A bolt from below holds each leg of a trolley's removable end frame down on its socket floor. The leg is a steel tube with a 22 mm bore, and it needs something inside for the bolt to pull on.

Take the leg's end face as zero, up positive. The socket floor below it is 5 mm thick, with a 10.5 mm hole. An M10 x 25 bolt with a 2.5 mm washer comes up through it and is tightened to 25 N m, a pull of about 12.5 kN. The leg's own end must press on the floor, so your part's lower face sits at +3 mm. It has to stay fixed while the frame is off and the bolt is out. Four a trolley: 8,000 a year.

The bolt reaches 17.5 mm above the leg's end, and the plug starts at 3 mm. At 15 mm long, tapped M10 right through, it engages 14.5 mm of thread, about one and a half diameters.

Its 21.6 mm diameter slides into the 22 mm bore. A 2 mm chamfer round the lower edge forms a groove for a weld bead against the tube. Over roughly π x 22 x 2 = 138 mm², the bolt's pull puts about 90 MPa on that weld.

Mild steel S235 is strong enough and welds easily. The plug is turned, drilled, tapped and parted off from bar in one set-up, which suits 8,000 a year.

The model, in OpenSCAD:

```openscad
// Leg plug, the same way up as in the leg; z = 0 is its lower face, 3 mm above the leg's end.

$fn = 96;

plug_d = 21.6;
plug_l = 15;
plug_thread = 10;
plug_chamfer = 2;

eps = 0.01;

module plug() {
    difference() {
        union() {
            // groove for the weld
            cylinder(h = plug_chamfer, r1 = plug_d / 2 - plug_chamfer, r2 = plug_d / 2);
            translate([0, 0, plug_chamfer])
                cylinder(h = plug_l - plug_chamfer, d = plug_d);
        }
        translate([0, 0, -eps])
            cylinder(h = plug_l + 2 * eps, d = plug_thread);
    }
}

plug();
```
